In each pole of an SF6 breaker, 900 a year, an upright conductor tube, 64 mm outside with a spigot 55.8 mm across and 9 mm long at its lower end, must pass 1,600 A, and 31.5 kA for 4 s, into a flat terminal, while opening contacts press down on it with 1 kN. On the tube's axis the terminal has a recess 116 mm wide and 2 mm deep with a 48 mm opening, and M8 threads on a 94 mm circle at every 60° except to the right, where a stem of 40 mm over its sleeve is later lowered past, 53 mm from the axis. The block on that stem covers everything with a hollow 122 mm wide and 24 mm high, counted from the recess's rim.

A flat ring spreads the tube's current over the terminal. I turn it from 6101-T6, which conducts well, weld it to the tube, and silver-plate both afterwards.

The ring is 115.9 mm across, so the recess centres it. Its face touches over more than 6,000 mm², which makes less than 1,600 / 6,000 = 0.27 A/mm².

Height is limited by the block. The ring stands 12 mm above the recess's rim; a 2 mm spring washer and an 8 mm screw head bring that to 22 of the 24 mm.

The 56 mm bore takes the tube's spigot, whose shoulder rests on top. As the ring is 14 mm thick, the spigot ends 5 mm above the contact face, and a weld inside stays clear of the terminal.

A notch 42 mm wide, open to the rim, lets the sleeved stem pass with 1 mm to spare each side. It leaves 4 mm of metal to the bore.

CAD program (OpenSCAD, mm):

```openscad
// Conductor foot. Sits in the lower terminal's recess; the notch passes the stem of the CT block.

$fn = 192;

EDGE = 0.5;  // chamfer on machined edges
CLEAR_8 = 9;
LEAD_X = 53;
STEM_WAY = 42;
CONDUCTOR_FOOT = [116, 12];
CONDUCTOR_SCREWS = [for (k = [1:5]) 94 / 2 * [cos(60 * k), sin(60 * k)]];
CONDUCTOR_SPIGOT = 56;
FOOT_SEAT = 2;
eps = 0.01;

foot = CONDUCTOR_FOOT[0];
top = CONDUCTOR_FOOT[1];

// A shaft along z from start to end, chamfered at both ends.
module shaft(diameter, start, end, lead = 1) {
    r = diameter / 2;
    rotate_extrude()
        polygon([
            [0, start], [r - lead, start], [r, start + lead],
            [r, end - lead], [r - lead, end], [0, end]
        ]);
}

module drill(diameter, start, end, places = [[0, 0]]) {
    for (p = places)
        translate([p[0], p[1], start - eps])
            cylinder(d = diameter, h = end - start + 2 * eps);
}

module stem_notch() {
    hull()
        for (x = [0, 20])
            translate([LEAD_X + x, 0])
                circle(d = STEM_WAY);
}

difference() {
    shaft(foot - 0.1, -FOOT_SEAT, top, lead = EDGE);
    drill(CONDUCTOR_SPIGOT, -FOOT_SEAT, top);
    translate([0, 0, -FOOT_SEAT - eps])
        linear_extrude(top + FOOT_SEAT + 2 * eps)
            stem_notch();
    drill(CLEAR_8, -FOOT_SEAT, top, CONDUCTOR_SCREWS);
}
```
